One M12 bolt, with an 18 mm hexagon head, has to hold a row of bearings, spacer and bracket together on a track roller's fixed shaft. This part carries the bolt's pull, 19 kN, across to the bracket's flat end face. The bracket has a 32 mm bore, and the shaft ends 5 mm inside it and must not be touched. A machine rail may pass 24 mm above the axis. Side thrust of up to 6 kN from the track also comes through here, in wet and muddy service. Quantity: 4,000 a year.

The part is a stiff washer that bridges a 32 mm hole. I turn it from 42CrMo4 bar and part it off, as it is round all over.

The disc is 46 mm across, which stays 1 mm under the rail when it sits central, and 6 mm thick. A 31 mm spigot, 3 mm high, centres it in the bore with 0.5 mm of play all round and stops 2 mm short of the shaft. That play can bring the disc nearer the rail, but keeps 0.5 mm clear at worst; a 47 mm disc would have only 0.5 mm to start with, and could touch the rail. The spigot also thickens the middle, where bending is worst. Taking half the plate as a beam from the bolt head to the bore's edge, 19 kN / π × 8 mm gives 48 Nm. On about 290 mm³ that is 165 MPa; without the spigot it would be about 246 MPa. Side thrust adds at most its 6 kN to the bolt's pull, and 25 kN makes about 217 MPa, still well below the yield of 42CrMo4.

The bolt hole is 13.5 mm, and the outer edge has a 1 mm chamfer. The plate is phosphated, and painted only after tightening, so that no paint can settle under the clamp.

The model, in CadQuery:

```python
"""End plate."""

import cadquery as cq

BORE_R = 16
PLATE_R, PLATE_T, PLATE_HOLE, PLATE_CHAMFER = 23, 6, 13.5, 1  # clears the rail even with the spigot's play used up
SPIGOT_R, SPIGOT_H = BORE_R - 0.5, 3  # centres and stiffens the end plate

plate = (
    cq.Workplane("XY")
    .circle(PLATE_R)
    .extrude(PLATE_T)
    .faces(">Z")
    .edges()
    .chamfer(PLATE_CHAMFER)
    .faces("<Z")
    .workplane()
    .circle(SPIGOT_R)
    .extrude(SPIGOT_H)
    .faces(">Z")
    .workplane()
    .hole(PLATE_HOLE)
)

result = plate
```
